We need one frame that holds the roll drive, slip ring and circuit board of a camera head. From the roll axis at the housing's front face: x back, y right, z up.

It lives in a pocket with its floor at x 13.7, y ±24, z -54 to 20, open at x 42. The floor has two reamed 8 mm seats, 1.5 deep, with M3 threads, at (y, z) = (-17, 13) and (0, -26). A 26.8 worm wheel turns on the axis at x 17.5 to 24.5. Its worm stands upright at x 21, y 17.04 and needs support at z -12 and 13.5, with a thrust of 108 N either way. The motor's face is at z -16, with two M1.6 screws at x 21 ±4.5. The slip ring, 12.4 across, has its flange at x 33 and M2 screws at z ±9.5. The board lies at x 37, with M2.5 screws at (-16, -8), (15, 9) and (14, -32). Dry gas; 150 a year.

The worm's centre distance matters most, so worm, motor and slip ring all hang on one milled piece that is located once. It is a 4 mm plate at x 29 to 33, behind the wheel, with two 7.96 posts reaching into the reamed seats. Those posts are the only contact. The ears stop 0.3 short of the floor, since a third contact would tilt the frame when the screws are tightened.

Two ears, 10 wide and 4 thick, carry the worm. The thrust acts 8 from the plate: 108 x 8 = 864 N mm, or 32 MPa at the root, low for 6061. The lower ear has a 4.5 bore for a bush that takes the worm's side load off the motor. The motor's screw heads sink into it, and the upper ear has 3.3 holes above them, through which the screws and their key go in. A 13 hole passes the slip ring, and three bosses 4 high set the board at x 37.

The model, in build123d:

```python
"""Roll bracket."""

import math
from collections import namedtuple
from build123d import *

LEFT, RIGHT = -1, 1  # the nose points to -x
SIDES = (LEFT, RIGHT)
UP = (0, 0, 1)
DOWN = (0, 0, -1)
AFT = (1, 0, 0)
PITCH = {1.6: 0.35, 2: 0.4, 2.5: 0.45, 3: 0.5, 4: 0.7, 5: 0.8, 6: 1, 8: 1.25}
CLEAR = {1.6: 1.8, 2: 2.4, 2.5: 2.9, 3: 3.4, 4: 4.5, 5: 5.5, 6: 6.6}
SLIP = 0.04
Worm = namedtuple("Worm", "m d teeth width length")
ROLL_SET = Worm(0.8, 10, 30, 7, 12)
CAVITY_X, CAVITY_Y, CAVITY_Z = 13.7, 24, (-54, 20)
ROLL_X, ROLL_EARS, ROLL_PLATE, ROLL_SCREWS = 21, (-16, -12, 13.5, 17.5), (29, 33), [(-17, 13), (0, -26)]
ROLL_POST_D, ROLL_PILOT, EAR_RELIEF = 8, 1.5, 0.3
HEAD_BOARD_X, HEAD_BOARD_HOLES, RING_SCREWS = 37, [(-16, -8), (15, 9), (14, -32)], [(0, -9.5), (0, 9.5)]
EAR_BUSH = (4.5, 3)
Bore = namedtuple("Bore", "at out d deep kind pitch seat sink", defaults=("drill", 0, None, 0))


def tap(at, out, d, deep, pitch=None, through=False):
    return Bore(at, out, d, deep, "tap through" if through else "tap", pitch or PITCH[d])


def bores(holes):
    """Cuts the holes in the part that is being built. A blind thread has two pitches of core hole under it."""
    tools = []
    for h in holes:
        down = Plane(h.at, z_dir=-Vector(h.out))
        steps = [(h.d / 2, h.deep)]
        if h.kind == "tap":
            steps += [((h.d - h.pitch) / 2, h.deep), ((h.d - h.pitch) / 2, h.deep + 2 * h.pitch)]
        if h.kind == "dowel":
            steps += [(h.d / 2 - 0.1, h.deep), (h.d / 2 - 0.1, h.deep + 0.6)]
        mouth = [(h.seat[0] / 2, 0), (h.seat[0] / 2, h.seat[1]), (h.d / 2, h.seat[1])] if h.seat else [(h.sink / 2, 0), (h.d / 2, (h.sink - h.d) / 2)] if h.sink else [(h.d / 2, 0)]
        points = [(0, 0), *mouth, *steps, (0, steps[-1][1])]
        half = Face(Wire.make_polygon([down.from_local_coords((r, 0, z)) for r, z in points]))
        tools.append(Solid.revolve(half, 360, Axis(down.origin, down.z_dir)))
    add(tools, mode=Mode.SUBTRACT)


def block(x, y, z, mode=Mode.ADD):
    with Locations((sum(x) / 2, sum(y) / 2, sum(z) / 2)):
        Box(abs(x[1] - x[0]), abs(y[1] - y[0]), abs(z[1] - z[0]), mode=mode)


def patch(plane, u, v, r):
    """A rounded rectangle between the limits u and v."""
    with BuildSketch(plane) as sketch:
        with Locations((sum(u) / 2, sum(v) / 2)):
            RectangleRounded(abs(u[1] - u[0]), abs(v[1] - v[0]), r)
    return sketch.sketch


def station(x):
    """Sketches on it run along y and z, and extrude aft."""
    return Plane.YZ.offset(x)


def lead_angle(w):
    return math.degrees(math.asin(w.m / w.d))


def wheel_d(w):
    return w.m * w.teeth / math.cos(math.radians(lead_angle(w)))


def worm_centres(w):
    return (w.d + wheel_d(w)) / 2


ROLL_Y = worm_centres(ROLL_SET)
MICRO_SCREW = 4.5
POST_FOOT, EAR_END = CAVITY_X - ROLL_PILOT, CAVITY_X + EAR_RELIEF
ROLL_BRACKET_HOLES = [
    *[Bore((ROLL_PLATE[1], y, z), AFT, CLEAR[3], ROLL_PLATE[1] - POST_FOOT, seat=(6, 2)) for y, z in ROLL_SCREWS],
    *[tap((HEAD_BOARD_X, y, z), AFT, 2.5, HEAD_BOARD_X - ROLL_PLATE[0], through=True) for y, z in HEAD_BOARD_HOLES],
    *[tap((ROLL_PLATE[1], y, z), AFT, 2, ROLL_PLATE[1] - ROLL_PLATE[0], through=True) for y, z in RING_SCREWS],
    Bore((ROLL_PLATE[1], 0, 0), AFT, 13, ROLL_PLATE[1] - ROLL_PLATE[0]),
    Bore((ROLL_X, ROLL_Y, ROLL_EARS[0]), DOWN, EAR_BUSH[0], 4, "fit", sink=EAR_BUSH[0] + 0.6), *[Bore((ROLL_X + s * MICRO_SCREW, ROLL_Y, ROLL_EARS[0]), DOWN, CLEAR[1.6], 4) for s in SIDES],
    *[Bore((ROLL_X + s * MICRO_SCREW, ROLL_Y, ROLL_EARS[1]), UP, 3.3, 1.8) for s in SIDES],
    Bore((ROLL_X, ROLL_Y, ROLL_EARS[3]), UP, 3.03, ROLL_EARS[3] - ROLL_EARS[2], "fit"),
    *[Bore((ROLL_X + s * MICRO_SCREW, ROLL_Y, ROLL_EARS[3]), UP, 3.3, ROLL_EARS[3] - ROLL_EARS[2]) for s in SIDES],
]

with BuildPart() as bracket:
    extrude(patch(station(ROLL_PLATE[0]), (1.5 - CAVITY_Y, CAVITY_Y - 1), (-37, CAVITY_Z[1] - 1.5), 3), ROLL_PLATE[1] - ROLL_PLATE[0])
    for ear in (ROLL_EARS[:2], ROLL_EARS[2:]):
        block((EAR_END, ROLL_PLATE[0]), (ROLL_Y - 5, ROLL_Y + 5), ear)
    with BuildSketch(station(POST_FOOT)):
        with Locations(*ROLL_SCREWS):
            Circle((ROLL_POST_D - SLIP) / 2)
    extrude(amount=ROLL_PLATE[0] - POST_FOOT)
    with BuildSketch(station(ROLL_PLATE[1])):
        with Locations(*HEAD_BOARD_HOLES):
            Circle(2.7)
    extrude(amount=HEAD_BOARD_X - ROLL_PLATE[1])
    bores(ROLL_BRACKET_HOLES)

result = bracket.part
```
